Grippers bolt to this piece at the end of a small robot arm. It turns with the last reducer's output.

Requirements, measured from the output's face:
- Tool side to ISO 9409-1-31.5-4-M5: 40 h8 rim, 20 H7 recess, four M5 on 31.5, 5 H7 pin hole.
- Reducer side: output 54 mm across, with a centring recess 20 × 2 deep, six M3 threads on 47 and, midway between two of them, a slip hole for a 3 mm dowel at radius 23.5.
- No pressing force may pass through the reducer's bearing.
- Tool face no more than 20 mm from the output.
- A tool plate wider than the rim must clear the mounting screws.
- The zero position must be visible. The arm's own notch for it lies opposite the dowel.
- Loads: 147 N at the tool face and 16.8 N m about the axis.
- Tools are changed often, with coolant about.
- 300 a year.

Nearly every functional surface is round and shares one axis, so the piece is turned, then drilled and milled. Stainless 303 needs no coating on the fits and stands coolant and repeated tool changes.

A 20 mm pilot centres it in the output. The mounting disc is 54 mm across and 4 mm thick. The ISO rim rises 9.5 mm from it: M3 heads are 3 mm high, so a wide tool plate clears them by 6.5 mm. The tool face is then 13.5 mm from the output. Between the rim and the heads there is still about 0.75 mm.

The dowel hole is reamed through the disc. The dowel is pressed in on the bench and only slips into the output. If it alone took the peak torque, it would see 16.8 / 0.0235 = 715 N, about 100 N/mm² in shear.

The M5 threads are blind and 10 mm deep, twice their diameter. The drill's point stops 1.1 mm short of the output's face. If the threads ran right through, a tool screw that reached in more than 13.5 mm would press on the output, force the flange off and could break the M3 screws. In a blind hole too long a screw jams at the thread's end instead, but leaves the tool loose. The arm's manual must therefore limit the reach of tool screws to 10 mm. A notch in the disc's edge marks zero.

CAD program (CadQuery, mm):

```python
"""Tool flange."""

import math
import cadquery as cq

LEAD_IN = 0.5  # chamfer of bores and spigots
PLAY = 0.03  # taken off a spigot
PITCH = {3: 0.5, 4: 0.7, 5: 0.8, 6: 1, 8: 1.25, 10: 1, 12: 1}  # M10 and M12 are fine threads
CLEAR = {3: 3.4, 4: 4.5, 5: 5.5, 6: 6.6, 8: 9, 10: 11}
MARK_W, MARK_DEPTH, MARK_IN = 2.4, 2, 3  # zero marks: two notches in line across each joint give the motor's turn, and its encoder the rest

TOOL_OUT_D, TOOL_OUT_CIRCLE, TOOL_DOWEL = 54, 47, 3  # the arm's last reducer: strain wave, size 14, 41 long
OUT_BOLTS = 6
TOOL_PLATE, TOOL_BOSS = 4, 9.5  # the tool flange: 6.5 of its rim stand clear of the screws' heads
ISO_RIM, ISO_RECESS, ISO_RECESS_H, ISO_CIRCLE, ISO_PIN = 40, 20, 4, 31.5, 5  # ISO 9409-1-31.5-4-M5
TOOL_PILOT, TOOL_PILOT_H = 20, 2
TOOL_FACE = TOOL_PLATE + TOOL_BOSS


def turned(profile):
    """A body of revolution about z, from (diameter, z) points."""
    return cq.Workplane("XZ").polyline([(d / 2, z) for d, z in profile]).close().revolve(360, (0, 0), (0, 1))


def blind_hole(d, depth, pilot, deep):
    """The cutter of a tapped or reamed hole, with the drill that goes first."""
    point = pilot / 2 * math.tan(math.radians(20))
    return turned([(0, 0), (d, 0), (d, -depth), (pilot, -depth), (pilot, -deep), (0, -deep - point)]).val()


outside = [
    (TOOL_PILOT - PLAY - 1, 0.2 - TOOL_PILOT_H), (TOOL_PILOT - PLAY, 0.7 - TOOL_PILOT_H), (TOOL_PILOT - PLAY, 0),
    (TOOL_OUT_D - 1, 0), (TOOL_OUT_D, 0.5), (TOOL_OUT_D, TOOL_PLATE - 0.5), (TOOL_OUT_D - 1, TOOL_PLATE),
    (ISO_RIM - 0.02, TOOL_PLATE), (ISO_RIM - 0.02, TOOL_FACE - LEAD_IN), (ISO_RIM - 1.02, TOOL_FACE),
]
inside = [
    (0, 0.2 - TOOL_PILOT_H), (0, TOOL_FACE - ISO_RECESS_H), (ISO_RECESS, TOOL_FACE - ISO_RECESS_H),
    (ISO_RECESS, TOOL_FACE - LEAD_IN), (ISO_RECESS + 1, TOOL_FACE),
]
piece = turned(outside + inside[::-1])

# ISO 9409-1-31.5-4-M5
tap = blind_hole(5, 10, round(5 - PITCH[5], 1), 10 + 2 * PITCH[5])  # blind, so that no tool screw reaches the reducer's output
ream = blind_hole(ISO_PIN, 6, ISO_PIN - 0.2, 7)
face = cq.Workplane("XY", origin=(0, 0, TOOL_FACE))
piece = (
    piece
    .cut(face.polarArray(ISO_CIRCLE / 2, 45, 360, 4).eachpoint(lambda loc: tap.moved(loc), True))
    .cut(face.pushPoints([(0, ISO_CIRCLE / 2)]).eachpoint(lambda loc: ream.moved(loc), True))
)

# screws and dowel of the reducer's output, and the zero mark
plate = cq.Workplane("XY", origin=(0, 0, TOOL_PLATE))
result = (
    piece
    .copyWorkplane(plate)
    .polarArray(TOOL_OUT_CIRCLE / 2, 180 / OUT_BOLTS, 360, OUT_BOLTS)
    .hole(CLEAR[3])
    .copyWorkplane(plate)
    .pushPoints([(TOOL_OUT_CIRCLE / 2, 0)])
    .hole(TOOL_DOWEL)
    .copyWorkplane(plate)
    .pushPoints([(-TOOL_OUT_D / 2, 0)])
    .slot2D(2 * MARK_IN + MARK_W, MARK_W)
    .cutBlind(-MARK_DEPTH)
)
```
